Under a beer tap, drips and now and then a whole spilt cup of 0.33 l must be caught and led to a hose, with a few tens of units built a year. The catcher backs onto a flat column face and rests on a bracket 60 mm wide, which has a 20 mm hole under the catcher's centre for a weld-in drain with a 13.9 mm spigot. Into it goes a loose grid, 154 mm out from the column by 161 mm across, on two legs 24 mm high along its outer sides; the grid should end level with the rim and may be pressed with 100 N. Beer, cleaner and wiping cloths are its daily company.

A shallow pan folded from one 304 blank needs no tool. The sheet is 1 mm, which folds to a tight corner. The grid's legs stand close beside the folded sides, which stiffen the floor there; the bracket backs only its middle 60 mm, so the 100 N wants a test.

The tight corner matters. The inner bend radius is 1 mm, so across the pan the floor is flat to 81 mm from the middle. The legs' outer faces stand at 80.5 mm, just clear of the bends, and their ends at 77 mm, right where the bends at the column and the front begin. So the grid stands flat while it is centred. But it lies loose, with 1.5 mm of play to each side and 1 mm toward the column and the front: pushed over or turned a little, it rides up on a bend by up to 1 mm and can rock. The legs need a 1 mm bevel along their lower outer edges and at their lower ends, which keeps them on the flat floor.

The pan is 158 × 166 mm outside and 25 mm high. With a 1 mm floor and 24 mm legs, the grid comes level with the rim. The inside holds about 156 × 164 × 24 mm = 0.61 l, more than a spilt cup even with the drain blocked.

The four corners are welded tight. A 14 mm hole in the centre takes the spigot, welded in flush. The floor has no fall, so the last film of beer has to be wiped out.

CAD program (build123d, mm):

```python
"""Drip tray."""

from build123d import *

def turned(profile):
    """A solid of revolution about z through (radius, z)."""
    return Solid.revolve(Face(Wire.make_polygon([(r, 0, z) for r, z in profile])), 360, Axis.Z)


def rod(d, z0, z1, spot=(0, 0)):
    return Pos(*spot) * turned([(0, z0), (d / 2, z0), (d / 2, z1), (0, z1)])


def block(x0, y0, z0, x1, y1, z1):
    return Solid.make_box(abs(x1 - x0), abs(y1 - y0), abs(z1 - z0), Plane((min(x0, x1), min(y0, y1), min(z0, z1))))


DRAIN_HOLE = 14
TRAY_SIZE = (158, 166, 25)
TRAY_T = 1
CORNER_GAP = 0.15


def flange(half, width, wall_width, height, t):
    """A side bent up at x = half, with an inner radius of one thickness."""
    with BuildSketch(Plane.XZ) as bend:
        with Locations((half - 2 * t, 2 * t)):
            Circle(2 * t)
            Circle(t, mode=Mode.SUBTRACT)
            Rectangle(2 * t, 2 * t, align=(Align.MIN, Align.MAX), mode=Mode.INTERSECT)
    return [Pos(0, -width / 2) * Solid.extrude(bend.sketch.face(), (0, width, 0)), block(half - t, -wall_width / 2, 2 * t, half, wall_width / 2, height)]


def pan(size, t):
    """Adds a floor with four sides bent up; its corners are welded tight, but drawn with their gap"""
    (x, y, height), close = size, 2 * (t + CORNER_GAP)
    add(block(2 * t - x / 2, 2 * t - y / 2, 0, x / 2 - 2 * t, y / 2 - 2 * t, t))
    for turn, (long, wide) in enumerate(((x, y), (y, x)) * 2):
        add([Rot(0, 0, 90 * turn) * side for side in flange(long / 2, wide - 4 * t, wide - close, height, t)])


with BuildPart() as tray:
    pan(TRAY_SIZE, TRAY_T)
    add(rod(DRAIN_HOLE, -1, 2), mode=Mode.SUBTRACT)

result = tray.part
```
